We need a foot that catches a 75 kg lobby robot when somebody pushes it over, and that a service jack can lift on. It hangs under a 6 mm steel base plate whose underside is 40 mm above the floor, on an M6 thread tapped through the plate.

Measured from that thread's axis, the nearest wheel, a castor trailing inward, touches the floor 109 mm inboard. Outboard, a moving bumper wall comes within 13 mm; its lower edge is 30 mm above the floor.

In normal driving the foot must clear 10 mm sills and the start of a 1:12 ramp. When the robot tips outward over that wheel, the foot should land before 7 degrees. Take 750 N on one foot, straight up. Indoor floors, wiped daily. 1,600 a year.

The height decides this part. A 28 mm body leaves 12 mm to the floor. The flat of the foot ends 118 mm from the wheel's contact, where a 1:12 ramp has risen 9.8 mm, so it clears both ramp and sill. Tipping, it lands at 5.8 degrees.

It is turned from 6061 bar, 24 mm across, which keeps 1 mm from the bumper wall. A 3 mm chamfer lets the edge ride up instead of digging in.

One M6 cap screw passes through the middle. Its head sits in an 11 mm bore, 13.5 mm deep, and stays 7.5 mm above the foot's face, so the floor never reaches it. The ring that is left has 159 mm², and 750 N makes 5 MPa there.

The model, in build123d:

```python
"""Skid, the way up that it hangs, on the thread's axis. Z = 0 is the foot's face, 12 mm above the floor; the base plate's underside is at Z = 28."""

import math
from build123d import *

CLEAR = {2: 2.4, 3: 3.4, 4: 4.5, 5: 5.5, 6: 6.6, 8: 9, 12: 13}
PLATE_Z0 = 40
SKID_D = 24
SKID_Z = 12
SKID_EDGE = 3
SKID_GRIP = 14.5
SKID_BORE = 11
LOW = (Align.CENTER, Align.CENTER, Align.MIN)
HIGH = (Align.CENTER, Align.CENTER, Align.MAX)
UNDER = Plane((0, 0, 0), (1, 0, 0), (0, 0, -1))


def tan(degrees):
    return math.tan(math.radians(degrees))


def holes(plane, spots, d, depth=None, sunk=0):
    """Holes down from a plane. depth: of a blind one, which ends in the drill's point, or (depth,) for a flat floor."""
    with Locations(*[plane.location * Pos(*p) for p in spots]):
        if isinstance(depth, tuple):
            Cylinder(d / 2, depth[0], align=HIGH, mode=Mode.SUBTRACT)
        elif depth:
            Cylinder(d / 2, depth, align=HIGH, mode=Mode.SUBTRACT)
            with Locations((0, 0, -depth)):
                Cone(0, d / 2, d / 2 / tan(59), align=HIGH, mode=Mode.SUBTRACT)
        else:
            Cylinder(d / 2, 2000, mode=Mode.SUBTRACT)
        if sunk:
            Cone(0, sunk / 2, sunk / 2, align=HIGH, mode=Mode.SUBTRACT)


high = PLATE_Z0 - SKID_Z
with BuildPart() as skid:
    Cylinder(SKID_D / 2, high, align=LOW)
    chamfer(skid.faces().sort_by(Axis.Z)[0].edges(), SKID_EDGE)
    holes(Plane.XY, [(0, 0)], CLEAR[6])
    holes(UNDER, [(0, 0)], SKID_BORE, (high - SKID_GRIP,))

result = skid.part
```
